- Fixed base of a remote camera head, indoors; 2,000 a year. Origin: pan axis at the floor, z up.
- Pan spindle: Ø59 flange on a face at z 46, Ø30 pilot, four M4 on Ø50.
- Floor plate: top at z 7, five tapped M3 at radius 84, at 0°, ±57.5° and ±128° from the front.
- Rear socket panel: 110 wide, inner face 45.7 behind the axis, M3 at x ±17, z 51. Its sockets reach inside.
- The turning arm's underside is at z 60 or higher; its Ø54 hub reaches down to z 53.5.
- The arm's optical switch has a 5 mm slot at radius 33, open downward, jaws from z 55 up. It must be dark over one half of the travel.
- The arm's Ø6 stop sleeve, radius 37.5, z 47 to 55, starts at the rear and must be stopped just past 170° each way.
- Loads: 80 N down, 5 N m tipping, 9 N m at the stop.
- Largest diameter 210.

The shell needs a precise spindle seat inside a large thin cover. At 2,000 a year I die-cast it in A380 with 2.5 mm walls and draft, and machine only the spindle's seat and holes and the panel's threads.

The Ø191 flange spreads the floor screws. Their heads sit on 4 mm of metal. A well of 41 mm radius takes the spindle seat at z 46, and the drum's top at z 59 stays at least 1 mm under the arm. Six ribs tie the well to the drum.

The switch vane and the stop lug are cast in the well, so neither is a separate part. The vane covers 175° from the front. The lug is 4.8 mm wide; with the sleeve's radius it stops the arm at about 172°. There 9 N m is 240 N, about 5 mm above the root: under 40 MPa.

The rear is cut away for the plugs, with an opening behind the panel and two tapped pads above it.

The model, in CadQuery:

```python
"""Base shell."""

import math
import cadquery as cq

PAN_RANGE = 170
WALL = 2.5
TAP_DRILL = {3: 2.5, 4: 3.3, 5: 4.2, 6: 5}
CLEAR = {3: 3.4, 4: 4.5, 5: 5.5}
RIM_Z, FLANGE_Z, DRUM_Z, BASE_TOP = 0.5, 23.5, 58.2, 59
FLANGE_R, FLANGE_TOP_R, DRUM_R, DRUM_TOP_R, TOP_RING_R = 95.5, 93.5, 75, 73, 69
NOTCH_X, NOTCH_Y, HORN_Y = 57.5, 45.5, 64
FLANGE_HOLE_R, FLANGE_HOLE_ANGLES, FLANGE_HOLE_D = 84, (0, 57.5, -57.5, 128, -128), 7.2
WELL_R, WELL_Z, SEAT_Z, SEAT_R = 41, 45.5, 46, 29.8  # the well that takes the pan hub
BASE_RIB_ANGLES = (25, -25, 70, -70, 110, -110)
PLATE_TOP = 7
LUG_W = 4.8
LUG_Z = 54
PAN_VANE_R = 32.8
PAN_VANE_T = 2.2
PAN_VANE_Z = 59.5
PAN_VANE_ARC = PAN_RANGE + 5
SPINDLE_PILOT_D = 30
SPINDLE_CIRCLE = 50
PANEL_T = 1.2
BASE_PANEL_Y = 46.9
BASE_PANEL_TIES = ((-17, 44), (17, 44))


def tan(degrees):
    return math.tan(math.radians(degrees))


def polar(r, degrees):
    return r * math.cos(math.radians(degrees)), r * math.sin(math.radians(degrees))


def ring(r, count, first=0):
    return [polar(r, first + k * 360 / count) for k in range(count)]


def box(x0, x1, y0, y1, r=0):
    return [(x0, y0, r), (x1, y0, r), (x1, y1, r), (x0, y1, r)]


def both(half):
    """A right half, from bottom to top, and its mirror image."""
    return [*half, *((-p[0], *p[1:]) for p in reversed(half))]


def corners(points):
    """Each corner as (place, radius, way in, way out, turn in radians)."""
    spots = [cq.Vector(p[0], p[1]) for p in points]
    for k, p in enumerate(points):
        a = (spots[k] - spots[k - 1]).normalized()
        b = (spots[(k + 1) % len(spots)] - spots[k]).normalized()
        yield spots[k], p[2] if len(p) > 2 else 0, a, b, math.atan2(a.cross(b).z, a.dot(b))


def inset(points, by, least=0.5):
    """The outline moved inward, with concentric corners."""
    moved = []
    for spot, r, a, b, turn in corners(points):
        p = spot + cq.Vector(-a.y - b.y, a.x + b.x) * (by / (1 + a.dot(b)))
        moved.append((p.x, p.y, max(r - math.copysign(1, turn) * by, least) if r else 0))
    return moved


def rim(points, work):
    """The closed wire of an outline, drawn on a workplane."""
    for k, (spot, r, a, b, turn) in enumerate(corners(points)):
        reach = r * math.tan(abs(turn) / 2)
        start = spot - a * reach
        work = work.lineTo(start.x, start.y) if k else work.moveTo(start.x, start.y)
        if r:
            middle = spot + (b - a).normalized() * (r * (1 / math.cos(turn / 2) - 1))
            work = work.threePointArc(middle, spot + b * reach)
    return work.close()


def prism(points, z0, z1, draft):
    """The outline at z0 drawn to z1, narrowing by the draft."""
    narrow = inset(points, abs(z1 - z0) * tan(draft), 0.2)
    near = rim(points, cq.Workplane("XY", origin=(0, 0, z0))).val()
    far = rim(narrow, cq.Workplane("XY", origin=(0, 0, z1))).val()
    return cq.Workplane(obj=cq.Solid.makeLoft([near, far], True))


def turned(profile, spots=((0, 0),)):
    """A profile of (r, z) corners revolved about the vertical through each spot."""
    body = rim(profile, cq.Workplane("XZ")).revolve(360, (0, 0, 0), (0, 1, 0)).val()
    return cq.Workplane("XY").pushPoints(spots).eachpoint(lambda loc: body.moved(loc), True)


def pegs(d, z0, z1, spots=((0, 0),), draft=0):
    """Round bosses or holes, d across at z0 and narrowing toward z1."""
    far = d / 2 - abs(z1 - z0) * tan(draft)
    return turned([(0, z0), (d / 2, z0), (far, z1), (0, z1)], spots)


def tapped(d, thread, depth):
    """A blind tapped hole up from the origin; it runs on at its drill's size to the depth and ends in the drill's point."""
    r = TAP_DRILL[d] / 2
    return turned([(0, 0), (d / 2, 0), (d / 2, thread), (r, thread), (r, depth), (0, depth + r / tan(59))])


FLANGE_HOLES = [polar(FLANGE_HOLE_R, a - 90) for a in FLANGE_HOLE_ANGLES]
SPINDLE_SCREWS = ring(SPINDLE_CIRCLE / 2, 4, 45)
BASE_BOSS_Z, FLANGE_SEAT_Z = 38.5, PLATE_TOP + 4
TIE_Y, TIE_TAP = BASE_PANEL_Y - PANEL_T, (4.8, 5.8)  # the pads for the panel's top screws; depths of thread and drill
TIE_HOLES = [(x, PLATE_TOP + z) for x, z in BASE_PANEL_TIES]
TIE_PADS = [box(x - 3.8, x + 3.8, NOTCH_Y - 3, TIE_Y, 0.5) for x, z in TIE_HOLES]
NOTCH = both([(NOTCH_X, NOTCH_Y, 2), (NOTCH_X, HORN_Y, 5), (110, HORN_Y), (110, 120)])
UNDER = WELL_Z - WALL


def base_body(t):
    """The base's outside, or what lies t inside it."""
    skin = [(0, RIM_Z), (FLANGE_R, RIM_Z), (FLANGE_TOP_R, FLANGE_Z, 2.5), (DRUM_R, FLANGE_Z, 2), (DRUM_TOP_R, DRUM_Z, 2)]
    top = [(TOP_RING_R, DRUM_Z), (TOP_RING_R - 0.4, BASE_TOP)] if not t else []
    well = [(WELL_R + 0.8, BASE_TOP if not t else DRUM_Z, 1), (WELL_R, WELL_Z, 1), (0, WELL_Z)]
    profile = skin + top + well
    if t:
        moved = inset(profile, t, 1)
        profile = [(0, RIM_Z - 1), (moved[1][0] + 0.3, RIM_Z - 1), *moved[2:-1], (0, WELL_Z - t)]
    notch = prism(inset(NOTCH, -t, 2.5 if t else 0), RIM_Z - 2, BASE_TOP + 1, -1.5)
    return turned(profile).cut(notch)


def base_opening():
    """The opening in the rear wall behind the panel."""
    gate = both([(54, RIM_Z - 3), (53, 51, 2), (23.5, 51, 2), (22.5, UNDER)])
    return rim(gate, cq.Workplane("XZ", origin=(0, NOTCH_Y + 2, 0))).extrude(WALL + 4.2)


def flange_wells():
    seat = FLANGE_HOLE_D / 2 - 0.6
    profile = [
        (0, PLATE_TOP),
        (CLEAR[3] / 2, PLATE_TOP),
        (CLEAR[3] / 2 + 0.15, FLANGE_SEAT_Z),
        (seat, FLANGE_SEAT_Z),
        (FLANGE_HOLE_D / 2, FLANGE_Z),
        (0, FLANGE_Z),
    ]
    return turned(profile, FLANGE_HOLES)


def pan_vane():
    """An arc of a ring, its ends drafted."""
    foot, tip = PAN_VANE_T / 2, PAN_VANE_T / 2 - (PAN_VANE_Z - WELL_Z) * tan(1)
    profile = [
        (PAN_VANE_R - foot, WELL_Z),
        (PAN_VANE_R + foot, WELL_Z),
        (PAN_VANE_R + tip, PAN_VANE_Z),
        (PAN_VANE_R - tip, PAN_VANE_Z),
    ]
    sector = [(0, 0), *(polar(50, -90 + k * PAN_VANE_ARC / 3) for k in range(4))]
    return turned(profile).intersect(prism(sector, WELL_Z, PAN_VANE_Z, 1))


# the room inside, less the bosses and ribs
room = base_body(WALL).cut(pegs(12, FLANGE_Z - 1, PLATE_TOP, FLANGE_HOLES, 2.5))  # screw bosses, tied to the rim
for a in FLANGE_HOLE_ANGLES:
    tie = prism(box(FLANGE_HOLE_R, FLANGE_R, -2.4, 2.4), FLANGE_Z - 1, PLATE_TOP + 1, 2.5)
    room = room.cut(tie.rotate((0, 0, 0), (0, 0, 1), a - 90))
for x, y in FLANGE_HOLES:
    if y > NOTCH_Y:
        x0, x1 = sorted((x, math.copysign(NOTCH_X - 2, x)))
        room = room.cut(prism(box(x0, x1, y - 5.4, y + 5.4), FLANGE_Z - 1, PLATE_TOP + 0.5, 2.5))
for a in BASE_RIB_ANGLES:
    rib = prism(box(WELL_R + 1, DRUM_R, -1.4, 1.4), DRUM_Z, UNDER + 4, 2.5)
    room = room.cut(rib.rotate((0, 0, 0), (0, 0, 1), a - 90))
room = room.cut(prism(box(-21, 21, WELL_R - 6, NOTCH_Y + 1), DRUM_Z, UNDER, 2.5))  # joins the well to the rear wall
room = room.cut(pegs(9.2, UNDER + 1, BASE_BOSS_Z, SPINDLE_SCREWS, 3.5))

shell = base_body(0).cut(room).cut(base_opening()).cut(flange_wells())
shell = shell.union(pegs(2 * SEAT_R, WELL_Z, SEAT_Z, draft=5))
for pad in TIE_PADS:
    shell = shell.union(prism(pad, UNDER, DRUM_Z - 3, 0.5))

# the pan's home vane and stop lug
shell = shell.union(pan_vane())
shell = shell.union(prism(box(-LUG_W / 2, LUG_W / 2, -WELL_R - 1.5, -PAN_VANE_R), WELL_Z, LUG_Z, 1.5))

shell = shell.cut(pegs(SPINDLE_PILOT_D, SEAT_Z, UNDER - 1))
shell = shell.cut(pegs(CLEAR[4], SEAT_Z, BASE_BOSS_Z, SPINDLE_SCREWS))
for x, z in TIE_HOLES:
    shell = shell.cut(tapped(3, *TIE_TAP).rotate((0, 0, 0), (1, 0, 0), 90).translate((x, TIE_Y, z)))

result = shell
```
